The cap of an air purifier floats above its outlet on a single support at the rear, which is the part wanted here. It stands between two flat 8 mm plates, 123 mm apart. Covers hide its ends, and some 55 mm between them is in full view.

Both plates have 5.5 mm holes at the same places, measured as radius from the machine's axis and angle from straight back: 149.5 mm at ±20° and 171.5 mm at ±22°. A 3 mm cable for the cap's light comes through both plates at radius 168, straight back, and must not be seen. Its grommets, 14.6 mm across, stand 1.5 mm out of the plates into the support.

Air leaves all round, so stay between radius 138 and 183 and within 32° of the rear on each side. The worst load is a person leaning on the cap's front edge: 200 N down, 164 mm ahead of the axis. We build 1,000 machines a year.

The section is the same from plate to plate, must be hollow for the cable, and needs threads at both ends. An extrusion gives all of that in one profile. At 1,000 pieces of 123 mm, a year takes little more than 120 m of it.

The profile is a curved box in 6063-T6, from radius 143 to 178 and 28° to each side, with curved walls of 2.5 mm and side walls that grow outward from 2.5 to 3.1 mm. Its curve follows the round outlet, and its width, about 164 mm, steadies the cap sideways.

The lean gives 200 N × 317 mm = 63 N·m. With a second moment of area near 271,000 mm⁴ the stress is about 6 MPa, so the wall could be thinner for strength alone.

Four screw ports run the full length inside, in line with the plates' holes. They are tapped M5, 16 mm deep at each end. A powder coat finishes the visible faces.

The model, in OpenSCAD:

```openscad
// Neck. An aluminium extrusion with four screw ports; the cap's lead runs inside.
//
// The origin is on the machine's axis at the floor, with z up. Azimuths count from the front, -y, so straight back is 180.
// The head ring is the plate under the neck, the cap plate the one on top of it.

$fn = 96;

WALL = 3;
PITCH = 0.8;  // M5
BAND_Z1 = 974;
NECK_R0 = 143;
NECK_R1 = 178;
NECK_AZ = 28;
NECK_WALL = 2.5;
TAP_DEPTH = 16;
HEAD_T = 8;  // head ring and cap plate bear a hand that leans on the cap's front edge
HEAD_RING_TOP = BAND_Z1 - WALL;
CAP_PLATE_TOP = 1102;
CAP_PLATE_Z = CAP_PLATE_TOP - HEAD_T;
ARC_STEPS = 64;
EPS = 0.01;

function polar(r, az) = [r * sin(az), -r * cos(az)];

function around(r, azimuths) = [for (az = azimuths) polar(r, az)];

NECK_SCREWS = concat(around(NECK_R0 + 6.5, [160, 200]), around(NECK_R1 - 6.5, [158, 202]));

module bores(d, spots, z0, z1) {
    for (p = spots)
        translate([p[0], p[1], z0])
            cylinder(d = d, h = z1 - z0);
}

// A sector of a ring, with rounded corners.
module slotted(r0, r1, az0, az1, corner) {
    azimuths = [for (i = [0 : ARC_STEPS]) az0 + (az1 - az0) * i / ARC_STEPS];
    back = [for (i = [0 : ARC_STEPS]) azimuths[ARC_STEPS - i]];
    offset(r = corner)
        offset(delta = -corner)
            polygon(concat(around(r0, azimuths), around(r1, back)));
}

module circles(d, spots) {
    for (p = spots)
        translate(p)
            circle(d = d);
}

module neck_section() {
    difference() {
        slotted(NECK_R0, NECK_R1, 180 - NECK_AZ, 180 + NECK_AZ, 5);
        difference() {
            slotted(NECK_R0 + NECK_WALL, NECK_R1 - NECK_WALL, 181 - NECK_AZ, 179 + NECK_AZ, 2.5);
            circles(11, NECK_SCREWS);
        }
        circles(5 - PITCH, NECK_SCREWS);
    }
}

difference() {
    translate([0, 0, HEAD_RING_TOP])
        linear_extrude(height = CAP_PLATE_Z - HEAD_RING_TOP)
            neck_section();
    bores(5, NECK_SCREWS, HEAD_RING_TOP - EPS, HEAD_RING_TOP + TAP_DEPTH);
    bores(5, NECK_SCREWS, CAP_PLATE_Z - TAP_DEPTH, CAP_PLATE_Z + EPS);
}
```
